We need the bearing between a sliding stainless claw head and its stem; it also passes on the torque. The datum is the seat in the head where the bush stops, counted forward (+) and back (−).

- Head: 19.00 mm bore from 0 to −15 mm; ahead of the seat it opens to 26 mm. The bush goes in from the front.
- Stem: stainless, 11.96 mm diameter, with a 4 mm wide key, 40 mm long, whose top is 7.5 mm from the axis. At least 22 mm of its straight flanks face the bush at every position.
- A 15 mm washer on the stem stops the bush at +13 mm.
- A spring pushes the head forward with 93 N at rest.

The key transmits up to 8.6 N m. In docking, up to 150 N can land on one tooth, 16 mm off the axis, and the head must still slide. It is greased at assembly and never again. Build rate: 5,000 a year.

Two stainless parts would gall on each other, so the bush is phosphor bronze, turned, with a broached keyway.

Its shank is 19.05 mm for a press fit. A collar 23 mm across and 2 mm thick rests on the seat, so the spring's force reaches the washer through solid metal and doesn't work on the press fit.

The bush fills the room from +13 to −14.9 mm. With a friction of 0.15, a push 16 mm off the axis would jam a guide shorter than 2 × 0.15 × 16 = 4.8 mm; 27.9 mm is far from that. The rear end stays 0.1 mm inside the head.

The bore is reamed to 12.03 mm, because pressing in closes it by a few hundredths round the shank. The keyway is 4.1 mm wide and leaves 1.4 mm of wall at its corners. At 8.6 N m the key pushes with about 1,270 N, some 38 MPa on its flank.

The part in CadQuery (millimetres):

```python
"""Claw bush. Pressed into the head from the front; its collar takes the spring's force to the stop washer. The keyway lies toward +x. The seat in the head is at z = -108, and forward is toward -z."""

import cadquery as cq

CLAW_FLOOR = -108
CLAW_SPIGOT = -93
BUSH_D, BUSH_FRONT, BUSH_COLLAR, BUSH_PRESS = 19, -121, (23, 2), 0.05  # 28 mm of greased bronze guide the head, so that a load on one tooth can't jam it
BUSH_BORE = 12.03  # as reamed; it closes when the bush is pressed in
STEM_D = 12
FEATHER_W = 4
FEATHER_PLAY = 0.1

FEATHERWAY_TO = STEM_D / 2 + 1.8
BUSH_R, BUSH_END = (BUSH_D + BUSH_PRESS) / 2, CLAW_SPIGOT - 0.1
BUSH_NOSE = [(BUSH_D / 2 - 0.5, BUSH_FRONT), (BUSH_D / 2, BUSH_FRONT + 0.5), (BUSH_D / 2, CLAW_FLOOR - BUSH_COLLAR[1]), (BUSH_COLLAR[0] / 2, CLAW_FLOOR - BUSH_COLLAR[1])]
BUSH_SHANK = [(BUSH_R - 0.5, BUSH_END), (BUSH_R, BUSH_END - 0.5), (BUSH_R, CLAW_FLOOR), (BUSH_COLLAR[0] / 2, CLAW_FLOOR)]

r = BUSH_BORE / 2
keyway = cq.Workplane("XY", origin=(0, 0, BUSH_FRONT)).box(
    FEATHERWAY_TO, FEATHER_W + FEATHER_PLAY, BUSH_END - BUSH_FRONT, centered=(False, True, False)
)

result = (
    cq.Workplane("XZ")
    .polyline([*BUSH_NOSE, *reversed(BUSH_SHANK), (r + 0.5, BUSH_END), (r, BUSH_END - 0.5), (r, BUSH_FRONT)])
    .close()
    .revolve(360, (0, 0, 0), (0, 1, 0))
    .cut(keyway)
)
```
